Between the two stages of a small planetary gearhead, this part collects the drive of three planets and passes it to the next sun gear. The planets turn on hardened 3 mm pins, 10 mm long, equally spaced 7.5 mm from the axis, with 5.8 mm of each standing out at the rear. The sun's knurled stub, 4.54 mm across and 4.7 mm long, enters on the axis from the front. It all turns inside ring teeth of 23.2 mm tip diameter, at about 840 rpm in grease, and has no bearing of its own. A jammed machine puts 0.3 Nm through it. Yearly number: 1,000.

A plain disc is enough: 0.3 Nm over three pins at 7.5 mm is 13 N a pin. Free-cutting steel is quick to turn, drill and ream, and it lets the stub's harder knurl bite.

The disc is 22 mm across, 0.6 mm a side inside the ring teeth. That gap matters because the part floats: the planets centre it, so all three share the load. It is 5 mm thick, which holds 4.2 mm of each pin and the whole stub, with 0.3 mm to spare at the stub's end.

The pin holes are reamed to 2.98 mm for a press fit, in one jig, since their spacing decides how evenly the planets carry. The centre bore is 4.5 mm, 0.04 mm under the knurl. The rim and the centre bore have 0.3 mm chamfers, and the bore's leads the stub in.

The model, in CadQuery:

```python
"""First carrier. Floats: the meshes of both stages centre it."""

import cadquery as cq

TIGHT = 0.02                                    # pins, in reamed holes
EDGE = 0.3
MODULE = 0.5
SUN_Z, PLANET_Z, PLANETS = 12, 18, 3
ORBIT_R = MODULE * (SUN_Z + PLANET_Z) / 2
STUB_D = 4.5
PIN_D = 3
CARRIER_D, CARRIER_L = 22, 5

result = (
    cq.Workplane("XY")
    .circle(CARRIER_D / 2)
    .circle(STUB_D / 2)
    .extrude(CARRIER_L)
    .edges("%CIRCLE")
    .chamfer(EDGE)
    .faces(">Z")
    .workplane()
    .polarArray(ORBIT_R, 0, 360, PLANETS)
    .hole(PIN_D - TIGHT)
)
```
